Everything that a 300 kg sheet loader lifts hangs from one joint: a rod end in a fork. This part joins the two.

- Fork: flat outer faces 60 mm apart, slot 42 mm wide, bores of 20 mm in both cheeks.
- Rod end: its ball has a 20 mm bore and is 25 mm wide, centred in the slot by loose spacers.
- Load: 3.5 kN downward, swinging up to 17 degrees any way.
- It must slide in by hand from one side, with the cylinder held up, and come out again for service.
- It can't be allowed to work out by itself.
- Need: 150 a year.

Between the cheeks' centres the pin spans 51 mm, and the ball loads its middle 25 mm. That makes 1.75 kN x (25.5 - 6.25) mm = 34 N m, or about 43 MPa in a 20 mm pin. Since this one piece carries the whole load, I use tempered 42CrMo4, which leaves a large reserve for jolts.

The shank is 19.96 mm, so it slips into the 20 mm bores by hand, and its end is chamfered to find the second cheek. A head of 26 x 3 mm stops it on one side. On the other a standard 20 mm circlip sits in a groove that begins at 60 mm, right at the fork's outer face. The shank ends at 65 mm, which backs the groove with 3.7 mm of steel.

Shank and groove are turned in one chucking; then the pin is parted off and its head faced.

The part in build123d (millimetres):

```python
"""Hanger pin."""

from build123d import *

LEAD = 1  # lead-in chamfers
SHAFT_PLAY = 0.04  # a shaft under the bore that it slips into
FORK_AF = 60
EYE_BORE = 20
FORK_HEAD_D, FORK_HEAD, FORK_PIN_L = 26, 3, 65
FORK_CLIP_D, FORK_CLIP_W = 19, 1.3  # groove to DIN 471


def half_section(*points):
    """The section of a round piece, from points (diameter, z)."""
    with BuildSketch(Plane.XZ) as section:
        Polygon(*[(d / 2, z) for d, z in points], align=None)
    return section.sketch


def groove(inner, outer, z, width):
    revolve(half_section((inner, z), (outer, z), (outer, z + width), (inner, z + width)), Axis.Z, mode=Mode.SUBTRACT)


FORK_PIN = [(FORK_HEAD_D, -FORK_HEAD), (FORK_HEAD_D, 0), (EYE_BORE - SHAFT_PLAY, 0), (EYE_BORE - SHAFT_PLAY, FORK_PIN_L - LEAD), (EYE_BORE - 2 * LEAD, FORK_PIN_L)]

with BuildPart() as pin:
    revolve(half_section((0, -FORK_HEAD), *FORK_PIN, (0, FORK_PIN_L)), Axis.Z)
    groove(FORK_CLIP_D, FORK_HEAD_D, FORK_AF, FORK_CLIP_W)

result = pin.part
```
